This part closes the output end of a sealed servo motor, carries its front bearing and bolts the motor to a machine. Datum: mounting face and shaft axis; depths run rearward.

- Machine: 130 mm square face, pilot 110 h7 × 5, four 9 mm holes on a 145 mm circle, on the diagonals. Nothing else may stand over the face.
- Housing: end face at 16, bore 117.96 once the stator is shrunk in, 15 deep; four M5 threads, seen from the machine at (−35.5, 58) and each quarter turn from there.
- Bearing seat: a steel ring, 69 outside, from 4.5 to 25, with a groove 3 × 0.8 round its middle. It must not loosen.
- Bearing: 6206, 62 outside, from 4.5 to 20.5; its outer ring stops on this part. The shaft's circlip, about 41 mm across when spread, goes in from the front before the seal and turns between 3 and 4.5.
- Shaft seal: 30 × 45 × 5, flush with the pilot's end.
- Coil heads fill the space between diameters 77.8 and 111.3, up to depth 18.5.
- Loads: 1010 N across at the bearing, 490 N along, 23 N m.
- IP65; parts run warm. 10,000 a year.

The steel ring must stay tight in a warm part, so I cast aluminium A380 round it; metal fills the ring's groove and locks it. At 10,000 a year a die pays, and only the fits are turned: mounting face, pilot, seal bore, joint face and spigot. The ring's bore is finished after casting too, in one chucking with the spigot, because the cooling aluminium squeezes it.

The spigot is 117.92 mm, which leaves 0.04 mm in the housing. A groove 1.15 deep takes a 1.5 mm O-ring with about a fifth of squeeze.

The M5 screws sit in notches 7 mm deep. A 5 mm head on a 1.2 mm washer then ends 0.8 mm under the mounting face.

The hub is 76 mm across at its root and stays inside the coil heads. Eight ribs brace it to the rim and end at depth 14, clear of the coils. The flange is 16 mm thick at the sides and 11.5 at the corners. Pockets in the mounting face keep thick metal out of the casting.

CAD program (CadQuery, mm):

```python
"""Front flange. z is 0 at the mounting face and runs toward the machine, so depths are negative; x and y are as seen from the machine."""

from math import cos, radians, sin, tan
import cadquery as cq

FRAME, FRAME_R, FLANGE_T, FLANGE_L = 130, 15, 11.5, 16
PILOT_D, PILOT_H, MOUNT_PCD, MOUNT_D = 110, 5, 145, 9  # flange face of the common 130 servo frame
TUBE_D = 128
BLOCK_OUT = 42.5
TIE_AT, NOTCH_W, NOTCH_DEEP = (-35.5, 58), 13, 7  # the screws' heads lie 0.8 under the mounting face
HOUSING_FRONT = -FLANGE_L
FRONT_REGISTER = 118
SPIGOT_L, SPIGOT_WALL, SPIGOT_PLAY = 5, 3, 0.08
CORD_DEEP = 1.15
CORD_WIDE = 2
WEB_T, FLANGE_RIBS, RIB_T = 4.5, 8, 3
SEAL_D, SEAL_W, SEAL_STOP_D, BEARING_STOP_D = 45, 5, 42, 54
FRONT_BEARING, FRONT_BEARING_Z = (30, 62, 16), -20.5  # 6206
FRONT_SEAT_D = 69
FRONT_SEAT_L = 20.5
STOCK = 0.5  # what a casting has over its machined faces
DRAFT_OUT, DRAFT_IN, DRAFT_SHORT = 1, 2, 4
CORED_WALL, CORED_DEEP, RELIEF_D = 3, 7.5, 116  # pockets that keep the castings' walls even


def polar(r, angle):
    return r * cos(radians(angle)), r * sin(radians(angle))


def quarters(at):
    x, y = at
    return [(x, y), (-y, x), (-x, -y), (y, -x)]


def around(body, count=4, start=0):
    """Copies of a body, evenly spaced about the z axis."""
    copies = [body.val().rotate(cq.Vector(0, 0, 0), cq.Vector(0, 0, 1), start + k * 360 / count) for k in range(count)]
    return cq.Workplane(obj=cq.Compound.makeCompound(copies))


def pad(u0, u1, v0, v1, w0, w1, draft=0, r=0):
    """A rectangle (u0, u1, v0, v1), extruded from w0 to w1."""
    outline = cq.Sketch().rect(abs(u1 - u0), abs(v1 - v0))
    if r:
        outline = outline.vertices().fillet(r)
    plane = cq.Plane(((u0 + u1) / 2, (v0 + v1) / 2, w0), (1, 0, 0), (0, 0, 1 if w1 > w0 else -1))
    return cq.Workplane(plane).placeSketch(outline).extrude(abs(w1 - w0), taper=draft)


def turned(profile):
    """A profile of (radius, height), revolved about the z axis."""
    return cq.Workplane("XZ").polyline(profile).close().revolve(360, (0, 0, 0), (0, 1, 0))


def disc(d, w0, w1, draft=0):
    return turned([(0, w0), (d / 2, w0), (d / 2 - abs(w1 - w0) * tan(radians(draft)), w1), (0, w1)])


def posts(at, d, w0, w1, draft=0):
    post = disc(d, w0, w1, draft).val()
    return cq.Workplane("XY").pushPoints(at).eachpoint(lambda loc: post.moved(loc))


def spigot_cut(d, face, way):
    """What the lathe takes off the flange's rear: its joint face, the spigot with its O-ring groove and lead-in, and the spigot's end."""
    r = (d - SPIGOT_PLAY) / 2
    steps = [(100, 0), (r, 0), (r, 1.2), (r - CORD_DEEP, 1.2), (r - CORD_DEEP, 1.2 + CORD_WIDE), (r, 1.2 + CORD_WIDE), (r, SPIGOT_L - 0.5), (r - 0.5, SPIGOT_L),
             (r - SPIGOT_WALL - 1, SPIGOT_L), (r - SPIGOT_WALL - 1, SPIGOT_L + 1), (100, SPIGOT_L + 1)]
    return turned([(radius, face + way * z) for radius, z in steps])


def seat_outside(d, length):
    """A seat ring's outside, with the groove that keys it in the casting."""
    return [(d / 2, 0), (d / 2, length / 2 - 1.5), (d / 2 - 0.8, length / 2 - 1.5), (d / 2 - 0.8, length / 2 + 1.5), (d / 2, length / 2 + 1.5), (d / 2, length)]


FRONT_SEAT_Z = FRONT_BEARING_Z + FRONT_BEARING[2]
MOUNT_HOLES = [polar(MOUNT_PCD / 2, angle) for angle in range(45, 360, 90)]


def flange_pockets(u0, u1, reach, floor):
    """Pockets in the mounting face between the pilot's land and the rim, along each side."""
    outline = (
        cq.Sketch()
        .push([((u0 + u1) / 2, reach / 2)])
        .rect(u1 - u0, reach)
        .reset()
        .circle(RELIEF_D / 2, mode="s")
        .reset()
        .vertices()
        .fillet(1)
    )
    plane = cq.Plane((0, 0, STOCK), (-1, 0, 0), (0, 0, -1))
    return around(cq.Workplane(plane).placeSketch(outline).extrude(STOCK - floor, taper=3))


def front_flange_casting():
    parting, back, hub_end = -NOTCH_DEEP, HOUSING_FRONT - STOCK, FRONT_SEAT_Z - FRONT_SEAT_L
    half, room = FRAME / 2, FRONT_REGISTER - 2 * SPIGOT_WALL
    corners = around(pad(BLOCK_OUT - 0.2, half + 5, BLOCK_OUT - 0.2, half + 5, back, -FLANGE_T, draft=DRAFT_IN))
    notch = pad(TIE_AT[0] - NOTCH_W / 2, TIE_AT[0] + NOTCH_W / 2, TIE_AT[1] - 5.2, half + 10, STOCK, parting, draft=DRAFT_SHORT, r=5.5)
    body = (
        pad(-half, half, -half, half, parting, STOCK, draft=DRAFT_OUT, r=FRAME_R)
        .union(pad(-half, half, -half, half, parting, back, draft=DRAFT_OUT, r=FRAME_R))
        .cut(corners.cut(disc(TUBE_D + 0.4, -FLANGE_T, back, draft=DRAFT_IN)))
        .union(disc(FRONT_REGISTER + 2 * STOCK + 0.4, back, back - SPIGOT_L, draft=DRAFT_IN))
        .union(disc(PILOT_D + 2 * STOCK + 0.4, STOCK, PILOT_H + STOCK, draft=DRAFT_IN))
        .cut(around(notch))
    )

    # Ribbed recess inside the pilot
    recess = turned([(27.5, PILOT_H + STOCK), (51, PILOT_H + STOCK), (50.6, 0), (27.9, 0)])
    rib = pad(25, 53, -RIB_T / 2, RIB_T / 2, 0, PILOT_H - 1.5, draft=DRAFT_SHORT)
    body = body.cut(recess.cut(around(rib, FLANGE_RIBS)))

    # Room for the end turns, with the bearing hub and its ribs
    end_room = disc(room, back - SPIGOT_L, -WEB_T, draft=DRAFT_IN)
    rib = pad(34, 58, -RIB_T / 2, RIB_T / 2, -WEB_T, -14, draft=3)
    body = body.cut(end_room.cut(around(rib, FLANGE_RIBS, 180 / FLANGE_RIBS)))
    seat = [(0, FRONT_SEAT_Z), *[(r, FRONT_SEAT_Z - z) for r, z in seat_outside(FRONT_SEAT_D, FRONT_SEAT_L)], (0, hub_end)]
    seal_bore = [(0, PILOT_H + STOCK), (SEAL_D / 2 - STOCK + 0.1, PILOT_H + STOCK), (SEAL_D / 2 - STOCK - 0.3, STOCK), (SEAL_STOP_D / 2, STOCK),
                 (SEAL_STOP_D / 2 - 0.2, -2), (0, -2)]
    body = (
        body.union(disc(FRONT_SEAT_D + 7, -WEB_T, hub_end, draft=1.5))
        .cut(turned(seat))
        .cut(disc(BEARING_STOP_D, FRONT_SEAT_Z, -2, draft=DRAFT_SHORT))
        .cut(turned(seal_bore))
        .cut(posts(MOUNT_HOLES, MOUNT_D - 0.6, STOCK, -FLANGE_T, draft=DRAFT_IN))
        .cut(posts(quarters(TIE_AT), 5, back, parting, draft=3))
        .cut(flange_pockets(CORED_WALL - BLOCK_OUT, 26.5, half - CORED_WALL, WEB_T - FLANGE_L))
    )

    # and round the mounting bosses
    inner = pad(RELIEF_D / 2, RELIEF_D / 2 + 6.5, -9.5, 3, STOCK, WEB_T - FLANGE_T, draft=3, r=2.5)
    outer = pad(36, 48.5, 57.8, half - CORED_WALL, STOCK, WEB_T - FLANGE_T, draft=3, r=2)
    return (
        body.cut(around(inner, start=45))
        .cut(around(outer))
        .cut(posts(quarters((-47.5, 60)), 3.5, STOCK, WEB_T - FLANGE_T, draft=3))
        .cut(posts(quarters((-30.5, 54.3)), 3, back, back + CORED_DEEP, draft=3))
    )


pilot, seal = PILOT_D / 2 - 0.01, SEAL_D / 2
front_cut = turned([(100, 0), (pilot, 0), (pilot, PILOT_H - 0.5), (pilot - 0.5, PILOT_H), (seal + 0.5, PILOT_H), (seal, PILOT_H - 0.5), (seal, PILOT_H - SEAL_W),
                    (0, PILOT_H - SEAL_W), (0, PILOT_H + 1), (100, PILOT_H + 1)])

result = (
    front_flange_casting()
    .cut(front_cut)
    .cut(spigot_cut(FRONT_REGISTER, HOUSING_FRONT, -1))
    .cut(posts(MOUNT_HOLES, MOUNT_D, 0, -FLANGE_T))
    .cut(posts(quarters(TIE_AT), 5.5, 0, HOUSING_FRONT))
)
```
